One lever, used twice in each timer: once to pace the clockwork and once to rock a bell hammer. That makes 400,000 a year.

Datum: the lever's pivot axis, z = 0 at the rear face of its wheel, +x towards the wheel's axis, 11.5 mm away. The acetal wheel is 1 mm thick and has 12 pointed teeth, tip radius 8, root radius 6. It must push the lever one way and then the other, one tooth at a time, with up to 0.1 N. The lever can be left anywhere within 14 degrees either side of its middle, and must start again from there.

It turns in 1.08 mm holes in two frames, whose plastic bearing faces lie at z = −7.2 and z = 6.3. Either frame may be underneath.

Each lever carries a metal plate 1.5 mm thick, at z = −2.1 to −0.6, put on from behind. The plate has a 3.0 mm hole with a flat 1.1 mm from the axis, facing +x. It must never work loose.

Both levers see the same wheel and the same seat, so one nylon moulding serves them, arbor included. Nylon also runs well against the acetal wheel.

The two pallets stand 75 degrees apart as seen from the wheel. That is two and a half tooth pitches, so one pallet receives a tooth when the other has let one go. Their corners reach 0.45 mm inside the tip circle. The outer faces are 3.6 mm long, so that a tooth's tip stays on them over the whole swing and can restart the lever.

The arbor is 2.2 mm thick and tapers both ways from the lever, for draft. Its pivots are 1.0 mm in diameter and 1.4 mm long, with 0.15 mm of end play at each frame. The rear shoulder is only 1.5 mm across, which keeps friction low when the timer lies on its back.

The plate presses on to a seat 0.04 mm over size on the radius, against a 3.8 mm shoulder. The seat's end is heat-staked behind it.

CAD program (OpenSCAD, mm):

```openscad
// Pallet lever.

$fn = 96;

DRAFT = 0.6;
FRONT_Z = 26;
// pivots and pallets take silicone oil, which leaves ABS whole
PIVOT_R = 0.5;
PIVOT_L = 1.4;
ARBOR_R = 1.1;
END_PLAY = 0.15;
LEAD_IN = 0.3;
TIGHT = 0.04;
STAKE = 0.4;  // width and height of a heat-staked rim
BOSS_Z = 12.5;
FACE = 1;
CAM_Z = 17.6;
LOW_Z = 19.7;
STAR_R = 8;
PALLET_AT = 11.5;
PALLET_SPAN = 75;
PALLET_DEPTH = 0.45;
PALLET_FACE = 2.4;
PALLET_SLOPE = 42;
PALLET_TOE = 3.6;  // length of the outer faces, on which a tooth's tip stays over the whole swing
// for the inertia disc or the hammer, which are as thick
SEAT_R = 1.5;
SEAT_FLAT = 1.1;
SEAT_H = 1.5;
eps = 0.01;

function polar(radius, angle) = radius * [cos(angle), sin(angle)];

function taper(height) = height * tan(DRAFT);

// A body of revolution from [radius, height] corners.
module turned(profile) {
    rotate_extrude() polygon(profile);
}

// A round boss or core pin, drafted from its root; radius is that of its end.
module post(radius, root, end) {
    turned([[0, root], [radius + taper(abs(end - root)), root], [radius, end], [0, end]]);
}

module d_shape(radius, flat, start, height) {
    translate([0, 0, start])
        linear_extrude(height)
            intersection() {
                circle(radius);
                translate([flat - 2 * radius, -radius - eps])
                    square([2 * radius, 2 * (radius + eps)]);
            }
}

// Runs from frame to frame, tapering away from z = 0, which lies at level; it stands on a narrow shoulder.
module arbor(level) {
    rear = BOSS_Z + END_PLAY - level;
    front = FRONT_Z - END_PLAY - level;
    end = PIVOT_R - 0.1;
    turned([
        [0, rear - PIVOT_L],
        [end, rear - PIVOT_L],
        [PIVOT_R, rear - PIVOT_L + LEAD_IN],
        [PIVOT_R, rear],
        [PIVOT_R + 0.25, rear],
        [ARBOR_R - taper(-rear), rear + LEAD_IN],
        [ARBOR_R, 0],
        [ARBOR_R - taper(front), front],
        [PIVOT_R, front],
        [PIVOT_R, front + PIVOT_L - LEAD_IN],
        [end, front + PIVOT_L],
        [0, front + PIVOT_L],
    ]);
}

way = 180 - PALLET_SPAN / 2;
tip = [PALLET_AT, 0] + polar(STAR_R - PALLET_DEPTH, way);
heel = polar(PALLET_FACE, way + PALLET_SLOPE);
toe = polar(PALLET_FACE, way - PALLET_SLOPE);
seat_z = CAM_Z - LOW_Z;

// One arm's outline, from the notch between the pallets to the back
arm = [
    [1.9, 0],
    tip + heel * 0.9,
    tip,
    tip + toe / norm(toe) * PALLET_TOE,
    tip + toe + heel * 0.6,
    [-2.2, 2],
];
other_arm = [for (i = [len(arm) - 1 : -1 : 1]) [arm[i].x, -arm[i].y]];

module lever() {
    linear_extrude(FACE) polygon(concat(arm, other_arm));
    arbor(LOW_Z);
    post(SEAT_R + STAKE, 0, seat_z + SEAT_H);
    // The seat reaches a little into the post and the rim
    d_shape(SEAT_R + TIGHT, SEAT_FLAT + TIGHT, seat_z - eps, SEAT_H + 2 * eps);
    translate([0, 0, seat_z - STAKE]) cylinder(r = SEAT_R + STAKE, h = STAKE);
}

lever();
```
